- Holds a plush toy's head on its neck, yet lets a child turn the head by hand.
- Datum: the top of a shelf in the skull. The neck's post comes up through a 6.2 mm hole in it. The shelf is 2.5 mm thick and rests on the neck's shoulder, 9 mm across, which rubs too when the head turns.
- Post: 5.9 mm round with two flats 4.6 mm apart from 0.4 mm up. It ends 3.5 mm above the datum and takes a 2.6 mm tapping screw from above.
- A greased O-ring, 16 mm inside and 2 mm thick, lies on the shelf. Squeezed to 1.6 mm it presses with about 78 N.
- The head should slip near 0.12 N m. Turning must never loosen the screw.
- Pull on the head: 90 N.
- Skull ribs leave 23.8 mm across for this part, which lies loose until the screw is driven.
- 50,000 a year, dry indoor use.

The squeeze on the ring sets the slip torque, so it must not depend on how hard the screw is tightened. The cap's socket is 3 mm deep and bottoms on the end of the post. That puts the groove's roof 1.6 mm above the shelf and the cap's underside 0.5 mm clear of it.

The socket has flats 4.7 mm apart. The cap therefore stays with the neck while the skull turns below it, and the screw sees no slip.

The groove is 2.7 mm wide, which leaves the flattened ring room to spread. A diameter of 23 mm gives it an outer wall and still passes between the ribs. Above the groove 1.7 mm remains.

Under the screw head the roof is 1.5 mm thick: 90 N shears it at 90/(π × 4.9 × 1.5) = 4 MPa. Moulded acetal suits this, and one core forms groove and socket together, so their heights agree.

The part in CadQuery (millimetres):

```python
"""Friction cap. It is keyed on the neck shaft's flats and screwed down on its end: that sets the ring's squeeze, and no slip reaches the screw.

Z runs up the neck's axis; the top of the skull's shelf lies at z = 136.5.
"""

import cadquery as cq

WALL = 1.5
LEAD_IN = 0.3
PASS_D = 2.9
HEAD_SEAT_Z, SEAT_THICK = 134, 2.5
O_RING, O_RING_GAP = (16, 2), 1.6  # squeezed by a fifth it presses with 78 N: greased (0.12), at radii of 9 (ring) and 3.8 (shoulder under the shelf), the head slips at 0.12 N m
CAP_Z, CAP_D, CAP_THICK, CAP_HUB_D, CAP_GROOVE = HEAD_SEAT_Z + SEAT_THICK + 0.5, 23, 2.8, 9, 2.7
NECK_POST_D, NECK_FLATS, NECK_END_Z = 6, 4.6, CAP_Z + 3


def level(z):
    return cq.Workplane("XY", origin=(0, 0, z))


ring, roof, r = sum(O_RING) / 2, HEAD_SEAT_Z + SEAT_THICK + O_RING_GAP, CAP_D / 2
top, hub = CAP_Z + CAP_THICK, CAP_HUB_D / 2

groove = level(CAP_Z).circle(ring + CAP_GROOVE / 2).circle(ring - CAP_GROOVE / 2).extrude(roof - CAP_Z)
key = (
    level(CAP_Z)
    .circle((NECK_POST_D + 0.1) / 2)
    .extrude(NECK_END_Z - CAP_Z)
    .intersect(level(CAP_Z).box(NECK_FLATS + 0.1, NECK_POST_D + 1, NECK_END_Z - CAP_Z, centered=(True, True, False)))
)

cap = (
    cq.Workplane("XZ")
    .polyline([(0, CAP_Z), (r, CAP_Z), (r - 0.1, top), (hub + 0.5, top), (hub, NECK_END_Z + WALL), (0, NECK_END_Z + WALL)])
    .close()
    .revolve(360, (0, 0), (0, 1))
    .cut(groove)
    .cut(key)
)
cap = cap.edges(
    cq.selectors.BoxSelector((-hub, -hub, CAP_Z - 0.1), (hub, hub, CAP_Z + 0.1), boundingbox=True)
).chamfer(LEAD_IN)
cap = cap.cut(level(CAP_Z).circle(PASS_D / 2).extrude(NECK_END_Z + WALL - CAP_Z + 1))

result = cap
```
